Inside the control box of a medical device, everything at 230 V must be shut away from the low-voltage wiring, behind earthed metal. Only the mains switch in the box's lid and its lead stay outside: the switch has an insulating boot, and the lead a sheath.

Datum: column axis on the steel deck; x across, y negative toward the box's outer end. The live parts are a charger (82 × 99 × 30 mm, centred at (-27, -322)), two fuse holders and a gland beside it, and loose cores up to 65 mm above the deck. The box's side walls stand at x = ±87.8 and its end wall at y = -378.8; they may close what you leave open.

M4 studs, which also earth the guard, stand at (±50, -251). Three leads pass out through 12 mm grommets made for 1.5 mm sheet: up at (-18, -335), at 230 V to the mains switch, and (45, -327), and toward the column at x = -45, 39 mm above the deck. Service staff must be able to take it off. We need 300 a year.

The guard has to conduct to its studs, so it stays unpainted: galvanised steel, 1.5 mm to suit the grommets, laser cut and folded.

It is a bridge over the live parts with two walls, a top and one foot. Inside it is 114 mm long, from y = -375.5 to -261.5, which clears the charger by 4 mm at the outer end and 11 mm at the other. It is 70 mm high, above the highest core. Its 172 mm width leaves under 2 mm to each box wall, so the box closes the two open sides. That saves four corners, but it means the mains must be unplugged before the box comes off.

The foot turns toward the column, away from the live parts, so both nuts are reached from above. Its two 5 mm holes fit loosely over the M4 studs. The foot is folded first. Three 12 mm holes take the grommets, so no lead touches a cut edge.

CAD program (CadQuery, mm):

```python
"""Mains guard. It stands on the deck, and the control box's walls shut its two sides."""

import cadquery as cq

DECK_Z = 484
GROMMET_D = 12
GUARD_T = 1.5
GUARD_W, GUARD_IN, GUARD_H, GUARD_FOOT, GUARD_Y = 172, 114, 70, 17, -261.5  # an earthed guard shuts in all that carries mains, except the switch in the lid and its sheathed lead; y of its wall
GUARD_STUDS = [(x, GUARD_Y + 10.5) for x in (-50, 50)]
GUARD_WAYS, GUARD_DC = [(-18, -335), (45, -327)], (-45, 523)  # ways out in its top, and x and z of that in its wall

t = GUARD_T
back = GUARD_Y - GUARD_IN
toe = GUARD_Y + t + GUARD_FOOT

guard = (
    cq.Workplane("YZ")
    # underside
    .moveTo(back, 0)
    .lineTo(back, GUARD_H - t)
    .tangentArcPoint((t, t))
    .lineTo(GUARD_Y - t, GUARD_H)
    .tangentArcPoint((t, -t))
    .lineTo(GUARD_Y, 2 * t)
    .tangentArcPoint((2 * t, -2 * t))
    .lineTo(toe, 0)
    # upper side
    .lineTo(toe, t)
    .lineTo(GUARD_Y + 2 * t, t)
    .tangentArcPoint((-t, t))
    .lineTo(GUARD_Y + t, GUARD_H - t)
    .tangentArcPoint((-2 * t, 2 * t))
    .lineTo(back + t, GUARD_H + t)
    .tangentArcPoint((-2 * t, -2 * t))
    .lineTo(back - t, 0)
    .close()
    .extrude(GUARD_W / 2, both=True)
)

studs = cq.Workplane("XY").pushPoints(GUARD_STUDS).circle(5 / 2).extrude(t)
ways = cq.Workplane("XY").workplane(offset=GUARD_H).pushPoints(GUARD_WAYS).circle(GROMMET_D / 2).extrude(t)
dc = (
    cq.Workplane("XZ", origin=(0, GUARD_Y, 0))
    .center(GUARD_DC[0], GUARD_DC[1] - DECK_Z)
    .circle(GROMMET_D / 2)
    .extrude(-t)
)

result = guard.cut(studs).cut(ways).cut(dc)
```
